As a braille punch withdraws, the paper clings to it with up to 6 N, and this part must hold the paper down close around the 4 mm punch while the head travels over sheet, hold-down frame and mat. Measured from the front face of the head box, the punch's axis lies 22.8 mm behind, and a 6 mm thick, 118 mm wide plate stands in front, with M3 threads in the middle of its lower edge at the centre and 45 mm to each side. Between that edge and the mat are 5 mm, of which some must remain as running clearance, the box's underside is 2 mm higher than the edge, and the part may brush against raised paper edges; 40 are required each year.

The part is a flat T: a bar under the plate and a nose that reaches back to the punch. It is laser-cut from 4 mm 5052-H32, which leaves 1 mm above the mat. Bevel and countersinks are then milled from below, and tumbling makes it smooth for the paper.

The bar is 116 mm wide and 12.5 deep. Three countersunk M3 screws sit flush in its underside. The nose is 28 mm wide and ends 30 mm behind the box's front, past the punch. A 5 mm hole leaves 0.5 mm round the punch, so the paper is held close to the dot.

With 6 N at the hole, 22.8 mm from the plate, the nose sees 6 x 22.8/(28 x 4^2/6) = 1.83 MPa. A 1.5 mm bevel round the whole lower edge and 3.5 mm corners let it ride over an edge instead of catching.

The part in CadQuery (millimetres):

```python
"""Stripper foot."""

import cadquery as cq

CLEAR = {2.5: 2.9, 3: 3.4, 4: 4.5, 5: 5.5, 6: 6.6}  # clearance holes
COUNTERSINK = {3: 6.72, 4: 8.96}  # ISO 10642 heads
BOX_FRONT = 6
FRONT_T = 6
FOOT_T, FOOT_W, FOOT_BAR, FOOT_NOSE, FOOT_HOLE, FOOT_SCREW_X = 4, 116, (-8.5, 4), (28, 30), 5, (-45, 0, 45)
FOOT_R, FOOT_BEVEL = 3.5, 1.5  # bevelled all round, so that it rides over an edge
SOLENOID_AXIS = 16.8
STYLUS_Y = BOX_FRONT + SOLENOID_AXIS

foot = (
    cq.Workplane("XY")
    .polyline([
        (-FOOT_W / 2, FOOT_BAR[0]),
        (FOOT_W / 2, FOOT_BAR[0]),
        (FOOT_W / 2, FOOT_BAR[1]),
        (FOOT_NOSE[0] / 2, FOOT_BAR[1]),
        (FOOT_NOSE[0] / 2, FOOT_NOSE[1]),
        (-FOOT_NOSE[0] / 2, FOOT_NOSE[1]),
        (-FOOT_NOSE[0] / 2, FOOT_BAR[1]),
        (-FOOT_W / 2, FOOT_BAR[1]),
    ])
    .close()
    .extrude(FOOT_T)
    .edges("|Z")
    .fillet(FOOT_R)
    .faces("<Z")
    .edges()
    .chamfer(FOOT_BEVEL)
)
foot = foot.faces(">Z").workplane(origin=(0, STYLUS_Y, 0)).hole(FOOT_HOLE)
foot = (
    foot.faces("<Z")
    .workplane(origin=(0, -FRONT_T / 2, 0))
    .pushPoints([(x, 0) for x in FOOT_SCREW_X])
    .cskHole(CLEAR[3], COUNTERSINK[3], 90)
)

result = foot
```
